This part closes an air cylinder, stops its piston and hangs the whole gripper from a bracket. Take the cap's seat on the cylinder as zero, up positive.

Below, the cylinder is 60 mm outside, with a 53 mm pilot bore 3 deep and an M52 × 1 thread down to −11. A 52.4 mm relief follows, down to −15.5. In it a 2.5 mm vent, centred at −13.3, keeps the room above the piston at outside pressure and must stay open. The piston's 15 mm hub must stop at −12, with up to 1,340 N behind it. The rest of the piston stays below −20. A 10 mm tube on the piston slides through the cap, its end moving from −2 to +23; it strays 0.13 mm sideways and is sealed by a 10 × 2.5 O-ring. The tube's air continues to a G1/4 hose above.

The bracket plate lies between +25.5 and +33.5, bored 33.5 mm and clamped by two M33 × 2 nuts, each 9 mm thick. A knock puts 44 N m on the neck there. Fitters use a 55 mm spanner. Keep it light; the gripper rides on an arm. We build 500 a year.

One piece of 6061-T6 bar, turned in two chuckings, keeps pilot, tube hole and neck in line. The neck is 38 mm long above a 4.5 mm flange, so the upper nut ends flush with its top. At the 30.45 mm thread root, 44 N m gives about 16 N/mm².

A 52.95 mm pilot centres the cap, since a thread alone would let it wander. The tube hole is 10.7 mm. Its 0.35 mm a side exceeds the tube's stray, so the tube never rubs on metal. The O-ring groove sits at −8, where the tube fills it even at rest.

A 20 mm boss reaches down to −12 and stops the hub. The ring-shaped pocket milled round it, 12 mm deep, saves about 41 g. Two flats on the flange take the 55 mm spanner. The part is anodised.

The model, in CadQuery:

```python
"""Cap."""

from math import radians, tan
import cadquery as cq

EDGE, SEAM_EDGE = 0.5, 0.3
DRILL_POINT = 140
RUN_OUT = 1.5  # pitches left plain before a shoulder
PASS_D = 13.157
PASS_CORE = 11.8
NECK_PITCH = 2
SPIGOT_D = 52
BODY_D = 60
PILOT_D = 53
FLANGE_T, NECK_L = 4.5, 38
FLANGE_EDGE_R, NECK_BLEND_R = 0.8, 1
CAP_FLAT_AF, CAP_FLAT_H = 55, 2.7  # takes a 55 mm spanner
NECK_CHAMFER, PASS_MOUTH_D = 1.3, 16
NECK_CREST_D, NECK_ROOT_D, NECK_ROOT_W, THREAD_ANGLE = 32.85, 30.45, 0.35, 60  # ISO 965 6g: pitch diameter 31.58
OVERCUT = 0.1  # the groove's section ends just outside the crest
PASS_L, PASS_DRILL_L = 12, 17
PILOT_L, PILOT_PLAY = 2.5, 0.05  # anodising takes up 0.02 of the play
SPIGOT_L, SPIGOT_RELIEF_D, SPIGOT_RELIEF_W, SPIGOT_CHAMFER = 12, 50.4, 2, 0.8
CAP_POCKET_D, CAP_BOSS_D, CAP_POCKET_DEPTH = 45, 20, 12
TUBE_HOLE_D = 10.7  # bush and wear band guide the piston and let the tube stray 0.13 of this 0.35 a side
TUBE_GROOVE_D, TUBE_GROOVE_W, TUBE_GROOVE_Z = 14.45, 3.4, -8  # 11% squeeze, for a sliding seal
SPIGOT_THREAD_TOP = -PILOT_L - SPIGOT_RELIEF_W
CAP_H = FLANGE_T + NECK_L
NECK_THREAD_END = FLANGE_T + RUN_OUT * NECK_PITCH


def point_length(d):
    """Length of a drill's point."""
    return d / 2 / tan(radians(DRILL_POINT / 2))


def rim(d, z):
    """The round edge of diameter d at height z."""
    return lambda e: (e.geomType() == "CIRCLE" and abs(2 * e.radius() - d) < 1e-3
                      and abs(e.Center().z - z) < 1e-3)


def drilling(d, depth):
    """A drilled hole with its point, from the origin down."""
    return (
        cq.Workplane("XZ")
        .polyline([(0, 0), (0, -depth - point_length(d)), (d / 2, -depth), (d / 2, 0)])
        .close()
        .revolve(360, (0, 0), (0, 1))
    )


def turned_cap():
    pilot_r = (PILOT_D - PILOT_PLAY) / 2
    profile = [
        (0, -SPIGOT_L),
        (SPIGOT_D / 2, -SPIGOT_L),
        (SPIGOT_D / 2, SPIGOT_THREAD_TOP),
        (SPIGOT_RELIEF_D / 2, SPIGOT_THREAD_TOP),
        (SPIGOT_RELIEF_D / 2, -PILOT_L),
        (pilot_r, -PILOT_L),
        (pilot_r, 0),
        (BODY_D / 2, 0),
        (BODY_D / 2, FLANGE_T),
        (NECK_CREST_D / 2, FLANGE_T),
        (NECK_CREST_D / 2, CAP_H),
        (0, CAP_H),
    ]
    tube_groove = (
        cq.Workplane("XY", origin=(0, 0, TUBE_GROOVE_Z - TUBE_GROOVE_W / 2))
        .circle(TUBE_GROOVE_D / 2)
        .extrude(TUBE_GROOVE_W)
    )
    return (
        cq.Workplane("XZ").polyline(profile).close().revolve(360, (0, 0), (0, 1))
        # Through passage: port above, the tube's hole and seal groove below
        .faces(">Z").workplane(origin=(0, 0, CAP_H)).hole(TUBE_HOLE_D)
        .faces(">Z").workplane(origin=(0, 0, CAP_H)).cskHole(PASS_D, PASS_MOUTH_D, 90, PASS_L)
        .cut(drilling(PASS_CORE, PASS_DRILL_L).translate((0, 0, CAP_H)))
        .cut(tube_groove)
        .edges().filter(rim(NECK_CREST_D, CAP_H)).chamfer(NECK_CHAMFER)
        .edges().filter(rim(SPIGOT_D, -SPIGOT_L)).chamfer(SPIGOT_CHAMFER)
        .edges().filter(rim(TUBE_HOLE_D, -SPIGOT_L)).chamfer(EDGE)
        .edges().filter(rim(BODY_D, 0)).chamfer(SEAM_EDGE)
        .edges().filter(rim(PILOT_D - PILOT_PLAY, -PILOT_L)).chamfer(SEAM_EDGE)
        .edges().filter(rim(BODY_D, FLANGE_T)).fillet(FLANGE_EDGE_R)
        .edges().filter(rim(NECK_CREST_D, FLANGE_T)).fillet(NECK_BLEND_R)
    )


def thread_turn(root_d, root_w, crest_d):
    """One turn of the groove of the coarse mounting thread on the neck."""
    root = root_d / 2
    crest = crest_d / 2 + OVERCUT
    mouth = root_w / 2 + (crest - root) * tan(radians(THREAD_ANGLE / 2))
    path = cq.Wire.makeHelix(NECK_PITCH, NECK_PITCH, root)
    return (
        cq.Workplane("XZ")
        .polyline([(root, -root_w / 2), (crest, -mouth), (crest, mouth), (root, root_w / 2)])
        .close()
        .sweep(cq.Workplane(obj=path), isFrenet=True)
    )


# Spanner flats
flats = (
    cq.Workplane("XY", origin=(0, 0, FLANGE_T))
    .rarray(1, CAP_FLAT_AF + BODY_D, 1, 2)
    .rect(BODY_D, BODY_D)
    .extrude(-CAP_FLAT_H)
)
# Lightening pocket round the boss that stops the piston
pocket = (
    cq.Workplane("XY", origin=(0, 0, -SPIGOT_L))
    .circle(CAP_POCKET_D / 2)
    .circle(CAP_BOSS_D / 2)
    .extrude(CAP_POCKET_DEPTH)
)
cap = turned_cap().cut(flats).cut(pocket)
# Neck thread
groove = thread_turn(NECK_ROOT_D, NECK_ROOT_W, NECK_CREST_D)
for turn in range(NECK_L // NECK_PITCH - 1):
    cap = cap.cut(groove.translate((0, 0, NECK_THREAD_END + turn * NECK_PITCH)))

result = cap
```
